The robot's driven axle swings on two pins, and you are designing the pin. It passes through a bracket with two ears and, between them, a tube with a flanged polymer bush in each end.

Measure along the pin from the outer face of the inboard ear. The first ear fills 0 to 3.04 mm, the second 46.64 to 49.68 mm; both are reamed to 10 mm. Tube and bushes take up 43 mm between the ears, and the bushes have a 10.03 mm bore and are 10 mm long. The axle's arm is welded to the tube near its outboard end, right over the outer bush.

The axle swings less than 5 degrees either way. Drive thrust and a landing on the upper stop stay under 250 N across one pin; allow 500 N for shocks. The fitted pin has 12 mm of room beyond each ear. It goes in from the inboard side, where 60 mm is free for that, and must come out again in service with hand tools. Floors are mopped, so expect damp. We need 6,000 a year.

Ears and bushes fix the diameter, so the questions are fit, rust and how the pin stays in.

I turn it from stainless 303. It needs no plating, so the turned 9.97 mm is the running size: 0.03 mm of play in the ears and 0.06 in the bushes. Strength is no issue. The arm stands over the outer bush, so I put all 500 N there, about 7 mm from the middle of the outer ear. The ears' middles are 46.6 mm apart, so the outer ear carries 425 N, and 2,975 N mm over 97 mm³ is 31 MPa.

A head 12.5 mm across and 2 mm thick stops it at the inboard ear. At the other end a groove 8 mm in diameter and 1.05 mm wide takes a standard 1 mm retaining clip, which a screwdriver removes. Order the clip in stainless too: plain spring steel would rust here, and it alone keeps the pin in. The groove begins at 50.28 mm, 0.6 mm beyond the outer ear, so the clip never pinches the bracket. A land of 2.5 mm backs the clip, and a 0.8 mm chamfer on the tip leads the pin through both bushes.

The model, in OpenSCAD:

```openscad
// Pivot pin.

$fn = 96;

eps = 0.01;

T_DECK = 3.04;
PIN_D = 10;
TUBE_L = 41;
PIN_PLAY = 0.03;
EAR_GAP = TUBE_L + 2.6;

// A headed pin from its head (z below 0) to its tip, with a groove for a DIN 6799 clip: points (r, z).
function pin_profile(d, grip, groove_d, groove_w, head_d) =
    let (r = (d - PIN_PLAY) / 2, tip = grip + groove_w + 2.5)
    [
        [0, -2], [head_d / 2, -2], [head_d / 2, 0], [r, 0],
        [r, grip], [groove_d / 2, grip], [groove_d / 2, grip + groove_w], [r, grip + groove_w],
        [r, tip - 0.8], [r - 0.8, tip], [0, tip]
    ];

rotate_extrude()
    polygon(pin_profile(d = PIN_D, grip = EAR_GAP + 2 * T_DECK + 0.6, groove_d = 8, groove_w = 1.05, head_d = 12.5));
```
